Cables leave the robot's turret through a straight channel 58 mm wide and 63 mm high, closed above by a flat cover. I need something that shuts this channel round them against spatter and grinding dust. Measured from the channel's outer lower corner, two cable bundles of 13 mm pass at 22 and 42 mm across, both 27.5 mm up, and an 8 mm gas hose passes at 9.5 mm across and 36.5 mm up. They are already plugged at both ends when this part goes in, so it can't be threaded over them. They hardly move here, and there is no pressure. Sparks may reach it. 2,000 a year.

Nothing here carries load; the part only has to fill a gap and give way to cables that never lie exactly in place. Soft closed-cell foam does both, and a flame-retardant grade suits the sparks. It is cut from 8 mm sheet on a steel-rule die.

The block is 60 × 64 mm for a 58 × 63 mm channel. It is pressed in from the sides and by the cover, so it seals without a groove. Its three holes have the nominal size of what passes: 13, 13 and 8 mm. The bundles are 20 mm apart, which leaves 7 mm of foam between their holes.

The holes are closed as cut. The fitter slits the foam to each one and closes it round the cables, so nothing has to be unplugged.

CAD program (CadQuery, mm):

```python
"""Tray seal. x runs inward across the channel, y up and z through the sheet; the channel's outer lower corner is at x = -162, y = 205."""

import cadquery as cq

FOAM = 8
TRAY_FLOOR = 205
DECK = 268
CHANNEL = (-162, -104)
CONDUIT = 18
HOSE = 8
CLIP_EYES = {"front": (CONDUIT, -10, 18.5), "rear": (CONDUIT, 10, 18.5), "hose": (HOSE, 22.5, 27.5)}
CLIPS = {"tray": (214, -130)}


def cable_seal(u0, u1, v0, v1, radius, eyes, thick=FOAM):
    """A soft block, cut a little over its opening, with holes (diameter, u, v). The fitter slits it to each hole and closes it round the cables"""
    seal = (
        cq.Workplane("XY", origin=(u0, v0, 0))
        .box(u1 - u0, v1 - v0, thick, centered=False)
        .edges("|Z")
        .fillet(radius)
    )
    for diameter, u, v in eyes:
        seal = seal.cut(cq.Workplane("XY").moveTo(u, v).circle(diameter / 2).extrude(thick))
    return seal


level, y = CLIPS["tray"]

result = cable_seal(
    CHANNEL[0] - 1, CHANNEL[1] + 1, TRAY_FLOOR, DECK + 1, 2,
    [(min(d, 13), y - aside, level + out) for d, aside, out in CLIP_EYES.values()],
)
```
